This part carries a robot's gripper frame on a horizontal spindle that rolls it. Distances run forward from the spindle's flange face and up from its axis.

- Flange: 47 mm across, with a 12 mm pilot 3 mm long and four M5 threads on a 36 mm circle.
- Two 20 mm wide slotted bars run crosswise, centred 29 and 149 mm forward, with their tops 60 mm below the axis. They take M5 hammer nuts.
- An air valve mounts on top by two M3 screws, 16 mm apart, 108 mm forward.
- A 12 mm stop post with an M6 screw sits 32 mm above the axis, on the flange side.
- An 8 mm inductive sensor, 47 mm above the axis, must see metal when the frame is level.
- Load: a 3 kg box up to 335 mm forward and a 3.5 kg frame 200 mm forward. The roll drive can stall at 20 N·m.
- One a year.

An upright flange and two level bars ask for an angle. I bend one plate, 6 mm thick and 80 mm wide, instead of joining two. The alloy is 5052-H32, which bends more readily than 6061-T6. The 8 mm inside radius is a little under the usual 9 mm for this thickness, so the bend has to be checked for cracks.

Box and frame bend the upright leg with 29 x 0.335 + 34 x 0.20 = 16.5 N·m. Across the lower pair of flange holes 69 mm of width remain: 69 x 6² / 6 = 414 mm³, so about 40 MPa.

The bend ends 14 mm forward, before the first bar begins at 19 mm, so the level leg lies flat on both bars. Four screws hold it, 56 mm apart across.

A 20 mm wide nose rises to 54 mm above the axis. It carries the stop post's hole and covers the whole face of the sensor. The valve's M3 holes are tapped straight into the plate.

The model, in build123d:

```python
"""Wrist yoke. An angle from the spindle's flange to the tops of the two bars.

x runs to the rear, with the flange's face at x = -141, and z runs up from the spindle's axis.
"""

from collections import namedtuple
from build123d import *

Z = Vector(0, 0, 1)
SIDES = (-1, 1)
UPWARD = (Align.CENTER, Align.CENTER, Align.MIN)
THICK = 5
PLATE_CORNER, PILOT_PLAY = 4, 0.2  # corners of cut plates; play of a pilot in a cut hole
CLEAR = {3: 3.4, 4: 4.5, 5: 5.5, 6: 6.6, 8: 9}  # clearance holes
G18, UNF_10 = 9.73, 4.83  # major diameters of the pipe thread G1/8 and of 10-32 UNF
PITCH = {3: 0.5, 4: 0.7, 5: 0.8, 6: 1, 8: 1.25, G18: 0.907, UNF_10: 0.794}
LEAD_IN, REAMED_LEAD_IN = 0.4, 8  # chamfer of shafts and seats; reamed holes have it from this size up
SINK = 1
Series = namedtuple("Series", "size opening lip room web core thread corner")
SERIES_20 = Series(size=20, opening=6.2, lip=1.5, room=12, web=1, core=7.8, thread=5, corner=1)
BAR = SERIES_20.size
GUIDE_X = -50
BLOCK_AXIS = 13
BLOCK_SPACER = 25
PLATE_X = GUIDE_X - BLOCK_AXIS - BLOCK_SPACER  # rear face of the plate that carries the spindle
SPINDLE_FACE = 48
SPINDLE_PCD = 36
SPINDLE_PILOT_D = 12
DOG_R = 32
GRIP_L = 370
GRIP_REAR = -160
GRIP_Z = -70
GRIP_BAR_X = (GRIP_REAR - GRIP_L + BAR / 2, -290, GRIP_REAR - BAR / 2)
GRIP_TOP = GRIP_Z + BAR / 2
YOKE_X, YOKE_T, YOKE_W, YOKE_ABOVE, YOKE_CORNER, YOKE_BEND, YOKE_SCREW_Y = PLATE_X - THICK - SPINDLE_FACE, 6, 80, 28, 25, 8, 28
NOSE_W = 20
NOSE_R = 54
VALVE_X = -240
VALVE_HOLES = [(-8, -9), (8, -9)]
Bore = namedtuple("Bore", "at along d depth finish drilled", defaults=[None, None])


def core_size(thread):
    return {8: 6.8, G18: 8.8}.get(thread, round(thread - PITCH[thread], 1))


YOKE_HOLES = [Bore((VALVE_X + y, -x, GRIP_TOP + YOKE_T), (0, 0, -1), 3, YOKE_T, "tap") for x, y in VALVE_HOLES]


def at(point, z=Z, x=None):
    """A place, by its origin and the directions of its z and x."""
    return Location(Plane(origin=point, x_dir=x, z_dir=z))


def drill(holes):
    for hole in holes:
        with Locations(at(hole.at, hole.along)):
            Cylinder(hole.d / 2, hole.depth, align=UPWARD, mode=Mode.SUBTRACT)
            if hole.finish == "ream" and hole.d >= REAMED_LEAD_IN:
                Cone(hole.d / 2 + LEAD_IN, hole.d / 2, LEAD_IN, align=UPWARD, mode=Mode.SUBTRACT)
            if hole.finish == "sink":
                Cone(hole.d / 2 + SINK, hole.d / 2, SINK, align=UPWARD, mode=Mode.SUBTRACT)
        if hole.drilled:
            blind_hole(core_size(hole.d), hole.drilled, hole.at, hole.along)


def blind_hole(d, depth, point, along):
    """It ends in the drill's point."""
    peg(d, depth, point, along, Mode.SUBTRACT)
    with Locations(at(Vector(point) + Vector(along) * depth, along)):
        Cone(d / 2, 0, 0.3 * d, align=UPWARD, mode=Mode.SUBTRACT)


def circles(d, points, mode=Mode.SUBTRACT):
    with Locations(*points):
        Circle(d / 2, mode=mode)


def peg(d, length, point=(0, 0, 0), along=Z, mode=Mode.ADD):
    """A cylinder that starts at the point."""
    with Locations(at(point, along)):
        Cylinder(d / 2, length, align=UPWARD, mode=mode)


def bent_section(path, t, plane, inside=None):
    """Sheet seen on edge: one face follows the path, the metal lies to its left, and each bend has an inner radius of t unless one is given."""
    path = [Vector(*p) for p in path]
    ways = [(b - a).normalized() for a, b in zip(path, path[1:])]
    lefts = [Z.cross(way) for way in ways]
    mitres = [lefts[0], *((a + b) / (1 + a.dot(b)) for a, b in zip(lefts, lefts[1:])), lefts[-1]]
    back = [p + m * t for p, m in zip(path, mitres)]
    with BuildSketch(plane) as section:
        Polygon(*((p.X, p.Y) for p in path + back[::-1]), align=None)
        for k in range(1, len(path) - 1):
            outer, inner = (path[k], back[k]) if ways[k - 1].cross(ways[k]).Z > 0 else (back[k], path[k])
            for corner, radius in ((outer, (inside or t) + t), (inner, inside or t)):
                fillet(section.vertices().sort_by_distance(corner)[0], radius)
    return section.sketch


YOKE_SCREWS = [(x, side * YOKE_SCREW_Y) for x in GRIP_BAR_X[1:] for side in SIDES]

with BuildPart() as yoke:
    extrude(bent_section([(GRIP_BAR_X[1] - BAR / 2, GRIP_TOP), (YOKE_X, GRIP_TOP), (YOKE_X, YOKE_ABOVE)], YOKE_T, Plane.XZ, YOKE_BEND), amount=YOKE_W / 2, both=True)
    fillet(yoke.edges().filter_by(Axis.X).group_by(Axis.Z)[-1], YOKE_CORNER)
    fillet(yoke.edges().filter_by(Axis.Z).group_by(Axis.X)[0], PLATE_CORNER)
    with BuildSketch(Plane.YZ.offset(YOKE_X)) as nose:
        Rectangle(NOSE_W, NOSE_R, align=(Align.CENTER, Align.MIN))
        fillet(nose.vertices(), PLATE_CORNER)
    extrude(amount=-YOKE_T)
    with BuildSketch(Plane.YZ.offset(YOKE_X)):
        Circle((SPINDLE_PILOT_D + PILOT_PLAY) / 2)
        circles(CLEAR[6], [(0, DOG_R)], Mode.ADD)
        with PolarLocations(SPINDLE_PCD / 2, 4, 45):
            Circle(CLEAR[5] / 2)
    extrude(amount=-YOKE_T, mode=Mode.SUBTRACT)
    drill([*(Bore((x, y, GRIP_TOP), (0, 0, 1), CLEAR[5], YOKE_T) for x, y in YOKE_SCREWS), *YOKE_HOLES])

result = yoke.part
```
